This part holds a laser scanner in a round opening of a robot's chassis plate, so that the scanner looks out just above it. Take the scanner's axis and the chassis plate's underside as datum.

- Chassis plate: 6 mm thick, opening 66 mm across, four M4 threads at 84 × 40 mm round the axis.
- Scanner: 62 mm across, 150 g. Its base lies level with the chassis plate's underside and has four M3 threads, 6 mm deep, at 34 × 34 mm.
- A socket of 14 × 8 mm stands 4 mm down from the middle of the scanner's base, and its lead must be pluggable from below.
- The scan plane must stay parallel to the chassis plate.
- Indoor use, with light shaking from floor joints.
- 3,000 a year.

Scanner base and chassis underside share one plane, so a flat plate screwed up against the chassis does the whole job. It needs no spacers, and the scan plane is as parallel as the sheet is flat.

I use 3 mm aluminium 5052. The scanner weighs only 1.5 N, so the screws settle the thickness: an M3 × 8 passes 3 mm and enters the scanner by 5 of its 6 mm.

The outline is 100 × 64 mm with 6 mm corners, which leaves nearly 6 mm of metal outside the M4 holes. The socket measures 16.1 mm across its corners, so an 18 mm hole in the middle lets it through. Every feature is a through cut, which suits laser cutting; tumbling takes off the burrs and anodising finishes it.

The part in build123d (millimetres):

```python
"""Scanner plate. The scanner's axis is x = y = 0; z = 0 is the plate's underside, and its top at z = 3 bears on the chassis plate's underside."""

from build123d import *

def grid(x, y, centre=(0, 0)):
    """The four corners of a hole pattern."""
    return [(centre[0] + i * x / 2, centre[1] + j * y / 2) for j in SIDES for i in SIDES]


SIDES = (-1, 1)
CLEAR = {2.9: 3.4, 3: 3.4, 4: 4.5, 4.2: 4.8, 5: 5.5, 6: 6.6, 16: 16.5}  # clearance hole for each thread
SCANNER_SCREWS = grid(34, 34)
SCANNER_PLATE, SCANNER_PLATE_T, SCANNER_PLATE_SCREWS, SCANNER_LEAD_HOLE = (100, 64), 3, grid(84, 40), 18


def holes(points, diameter):
    """Round holes in the sketch being drawn."""
    with Locations(*points):
        Circle(diameter / 2, mode=Mode.SUBTRACT)


def flat_piece(width, length, corner, thickness, *patterns):
    """A rounded rectangle of sheet; each pattern is a list of hole centres and their diameter."""
    with BuildPart() as piece:
        with BuildSketch():
            RectangleRounded(width, length, corner)
            for points, diameter in patterns:
                holes(points, diameter)
        extrude(amount=thickness)
    return piece.part


result = flat_piece(*SCANNER_PLATE, 6, SCANNER_PLATE_T, (SCANNER_PLATE_SCREWS, CLEAR[4]), (SCANNER_SCREWS, CLEAR[3]), ([(0, 0)], SCANNER_LEAD_HOLE))
```
